Behind a test station's worktop stands a shallow housing for two screens. Required is its main piece: front, top and the edges that fasten it. End plates, a rear sill and a removable rear cover complete it.

Datum: worktop surface, cabinet's middle, y toward the far end.

- Between end plates 1,096 mm apart; 118 mm from front face to cover.
- Screen, 4 kg, centre at y = −335, height 612. Body behind the front 364 x 278; M4 screws at 380 x 278.
- A hollow foot joins the front from y = −550 to −132, up to height 407; hands and cables pass into it. The second screen sits in it, and its body reaches 32 mm through the front at y = −495 to −187, height 233 to 362.
- M6 fixings: worktop at y = 0 and ±528, 20 mm behind the front; guard roof at y = −40, 210 and 460, height 421.5.
- Cover screws, M4: y = 0 and ±510, height 805.
- Push at the top: 200 N.
- 20 a year.

One sheet of 2 mm DC01, cut by laser and bent three times, gives front, top and two 34 mm lips. The lower lip lies on the worktop. The upper one turns down behind, where the cover goes, and has holes for pressed-in M4 nuts. After welding to its neighbours it is powder coated.

The screen's opening is 365 x 279 mm, just larger than its body, so the bezel hides the edge. A second opening, 370 x 356 with rounded corners, leads into the foot, clears the second screen's body by 24 mm and leaves a border to weld to.

The total height is 826 mm. Held only at the foot, so shallow a housing would rock. The guard's roof steadies it: a 200 N push at the top pulls there with 200 x 826 / 421.5 = 392 N, or 131 N a screw.

The M6 holes are Ø8, because welded neighbours never line up exactly.

The model, in OpenSCAD:

```openscad
// Upright shell. z = 0 is the floor; the worktop's surface lies at z = 1030.

$fn = 96;
eps = 0.1;

HALF_X = 372;  // the operator stands at -x
HALF_Y = 550;
TOP = 1030;
HEIGHT = 1856;
SHEET = 2;
BEND = 2;
TUBE = 40;
IN_X = HALF_X - SHEET;
IN_Y = HALF_Y - SHEET;
RAIL_Y = IN_Y - TUBE / 2;
UPRIGHT_X = 252;
FOOT_END = -132;
FOOT_Y = (FOOT_END - HALF_Y) / 2;
LIP = 34;
UPRIGHT_SCREWS = [for (y = [-RAIL_Y, 0, RAIL_Y]) [UPRIGHT_X + 20, y]];  // those at both ends go on through the worktop into the cabinet's frame
COVER_SCREWS = [for (y = [-510, 0, 510]) [y, HEIGHT - 21]];
SCREEN = [396, 310];
SCREEN_AT = [-335, 1642];
BEZEL_RIM = 16;
CELL_Y = [-130, HALF_Y];
ROOF = 1466;
CELL_MID = (CELL_Y[0] + CELL_Y[1]) / 2;
ROOF_TIE = [8, 25];
TIE_SCREWS = [-250, 0, 250];
CLEAR_M4 = 4.5;
WIDE_M6 = 8;  // where a piece spans a weldment, or is set as it is screwed on
CLINCH_M4 = 5.4;  // self-clinching nuts: hole
TIE_Z = ROOF - SHEET - ROOF_TIE[1] / 2;

function grid(width, height) =
    [for (s = [-1, 1], t = [-1, 1]) [s * width / 2, t * height / 2]];

module rounded(size, radius, center = false) {
    offset(r = radius) offset(delta = -radius) square(size, center = center);
}

// The section of the bent sheet, in x and z.
module folded() {
    size = [IN_X - UPRIGHT_X, HEIGHT - TOP];
    translate([UPRIGHT_X, TOP])
        difference() {
            rounded(size, BEND + SHEET);
            translate([SHEET, SHEET])
                rounded(size - 2 * [SHEET, SHEET], BEND);
            // open between the two lips
            translate([LIP, -eps])
                square([size[0] - LIP + eps, size[1] - LIP + eps]);
        }
}

module holes(spots, diameter) {
    for (spot = spots) translate(spot) circle(d = diameter);
}

// A rounded opening.
module window(spot, size, radius) {
    translate(spot) rounded(size, radius, center = true);
}

// Cuts an outline in x and y through the level sheet that lies on z.
module through_level(z) {
    translate([0, 0, z - eps])
        linear_extrude(SHEET + 2 * eps) children();
}

// Cuts an outline in y and z through the upright sheet that starts at x.
module through_front(x) {
    translate([x - eps, 0, 0])
        rotate([90, 0, 90])
            linear_extrude(SHEET + 2 * eps) children();
}

module screen_opening(size) {
    window([0, 0], [size[0] - 2 * BEZEL_RIM + 1, size[1] - 2 * BEZEL_RIM + 1], 2);
    holes(grid(size[0] - BEZEL_RIM, size[1] - 2 * BEZEL_RIM), CLEAR_M4);
}

module shell() {
    difference() {
        rotate([90, 0, 0])
            linear_extrude(2 * IN_Y, center = true) folded();

        through_front(UPRIGHT_X) {
            translate(SCREEN_AT) screen_opening(SCREEN);
            window([FOOT_Y, TOP + 208], [370, 356], 10);  // into the foot
            holes([for (y = TIE_SCREWS) [CELL_MID + y, TIE_Z]], WIDE_M6);
        }
        through_level(TOP) holes(UPRIGHT_SCREWS, WIDE_M6);
        through_front(IN_X - SHEET) holes(COVER_SCREWS, CLINCH_M4);
    }
}

shell();
```
